- Two of these hold a vacuum robot's blower, one below and one above, and keep its hum out of the body. The lower one also seals the inlet.
- Lower gap: 3 mm, between the inlet duct's top, which has a 29 mm hole, and the blower's underside. Toward the robot's rear the duct's top is short: its flat ends 17.4 mm from the hole's middle, and its rounded edge 20 mm.
- Upper gap: 3 mm as well, between the blower's top and a clamp plate of 50 mm diameter.
- On both faces of the blower a round neck of 27.8 mm diameter stands in the middle. The flat round it reaches to 54 mm diameter.
- Suction 12 kPa; blower 175 g, up to 55,000 rpm.
- Warm, dusty air.
- 400,000 a year, the same part in both places.

The blower should touch nothing hard, and its inlet must not leak. A soft ring in each gap does both, with no screw through the blower.

Closed-cell foam fits: air can't pass through it, and it damps. The ring is 4.5 mm thick and is squeezed to 3 mm, by a third, which takes up the tolerances of duct, blower and clamp.

The 28 mm hole fits round the 27.8 mm neck and so centres the ring. The outside is 46 mm, inside both the blower's flat and the clamp plate. At the rear the lower ring hangs 23 − 20 = 3 mm over the duct's edge. The flat there still bears 17.4 − 14.5 = 2.9 mm of foam, so the seal is narrowest at that spot but unbroken. Suction pulls the blower down with about 12 kPa × 616 mm² = 7 N, which presses the lower seal tighter.

A flat ring with straight edges is cut from sheet on a steel-rule die, a cheap tool. The sheet is self-adhesive, so both rings go on the blower before it is set in place.

CAD program (CadQuery, mm):

```python
"""Blower mount. The foam ring on which the blower stands and seals; the same ring lies under the clamp."""

import cadquery as cq

MOUNT_D, MOUNT_T = (46, 28), 4.5

result = cq.Workplane("XY").circle(MOUNT_D[0] / 2).circle(MOUNT_D[1] / 2).extrude(MOUNT_T)
```
